Wanted: a sprung contact that plugs on to a vertical bus bar, 6.35 mm thick and edge on. It carries 100 A continuously, at no more than 3.5 A/mm², and 25 kA in a fault. We use three a unit, 6,000 a year.

It lies loose on a flat seat, in a moulded pocket 25.2 wide and 22.2 high along the bar. It must follow the bar 1.5 upward as that warms, yet not pull out. The pocket's upper and lower walls are 3.9 thick; at the seat each has a slot 16 wide and 2.3 deep.

A flexible 1 AWG lead comes from above and joins the contact beyond the upper wall. A hood, 18 wide inside, covers the joint and ends 45 above the pocket's centre.

The contact line must be 39 from the seat, because a separate earth clip has to touch first. Plugging in by hand may take 55 N for each contact, with greased faces.

The part must be spring and conductor at once. CuCr1Zr conducts well and stays springy when warm. It is 2 mm sheet, laser cut, formed on a multi-slide and tinned.

It is a U, 24 wide, whose arms close to about 4.7 at the contact line, so the bar spreads each by 0.8. That gives an estimated 53 N an arm, still to be tested, and 53 x 38 / 13.3 = 151 MPa at the bottom bend. The tips flare by about 16°, so plugging in takes 2 x 53 x (tan 16° + 0.1) = 41 N. In a fault both arms carry current the same way and are drawn together on the bar.

The base is 20 long in the 22.2 pocket, which leaves 2.2 for the bar's growth. A tab 15 wide passes under both walls and holds the jaw in. It carries 100 / (15 x 2) = 3.3 A/mm², and runs on 16 to 18 past the upper wall for the lead's weld.

CAD program (CadQuery, mm):

```python
"""Stab jaw. Grips a bus bar 6.35 thick, edge on.

Y points up along the bar, and Z from the seat (Z = 0) toward the bar."""

from math import atan2, cos, sin
import cadquery as cq

JAW_T, JAW_W = 2, 24
JAW_L, JAW_TIP_L = 20, 14  # along the bus
JAW_SHOULDER, JAW_KNEE, JAW_GRIP, JAW_H = 8, 12, 39, 52  # heights
JAW_MOUTH, JAW_FLARE = 4.8, 3.5
JAW_TAB_W, JAW_TAB_Y = 15, (-14.5, 32)  # 3.3 A a mm2


def beside(line, distance):
    """The corners of a line that runs so far to the left of another, each with the angle that it turns by."""
    ways = [atan2(b[1] - a[1], b[0] - a[0]) for a, b in zip(line, line[1:])]
    corners = []
    for (x, z), before, after in zip(line, ways[:1] + ways, ways + ways[-1:]):
        bend, middle = after - before, (before + after) / 2
        length = distance / cos(bend / 2)
        corners.append(((x - length * sin(middle), z + length * cos(middle)), bend))
    return corners


def fold(middle, t, r, width):
    """Sheet of thickness t along a middle line, bent with the inside radius r."""
    left, right = beside(middle, t / 2), beside(middle, -t / 2)
    outline = [point for point, _ in left + right[::-1]]
    sheet = cq.Workplane("XZ").workplane(offset=-width / 2).polyline(outline).close().extrude(width)
    for corners, side in ((left, 1), (right, -1)):
        for (x, z), bend in corners[1:-1]:
            edge = sheet.edges("|Y").edges(cq.selectors.NearestToPointSelector((x, 0, z)))
            sheet = edge.fillet(r if bend * side > 0 else r + t)
    return sheet


def jaw_line(width, t, mouth, grip):
    """Middle line of a U whose arms close in on a bar and flare at their tips."""
    half = [
        ((width - t) / 2, t / 2),
        ((width - t) / 2, JAW_KNEE),
        ((mouth + t) / 2 - 0.15, grip),
        ((mouth + t) / 2 + JAW_FLARE, grip + JAW_H - JAW_GRIP),
    ]
    return [(-x, z) for x, z in half[::-1]] + half


side_half = [
    (JAW_L / 2, 0),
    (JAW_L / 2, JAW_SHOULDER),
    (JAW_TIP_L / 2, JAW_GRIP - JAW_FLARE),
    (JAW_TIP_L / 2, JAW_H + JAW_T),
]
side_view = (
    cq.Workplane("YZ")
    .workplane(offset=-JAW_W / 2)
    .polyline(side_half + [(-y, z) for y, z in side_half[::-1]])
    .close()
    .extrude(JAW_W)
)

tab = (
    cq.Workplane("XY")
    .center(0, sum(JAW_TAB_Y) / 2)
    .rect(JAW_TAB_W, JAW_TAB_Y[1] - JAW_TAB_Y[0])
    .extrude(JAW_T)
    .edges("|Z")
    .fillet(1.5)
)

jaw = (
    fold(jaw_line(JAW_W, JAW_T, JAW_MOUTH, JAW_GRIP), JAW_T, JAW_T, JAW_L)
    .intersect(side_view)
    .union(tab)
)

result = jaw
```
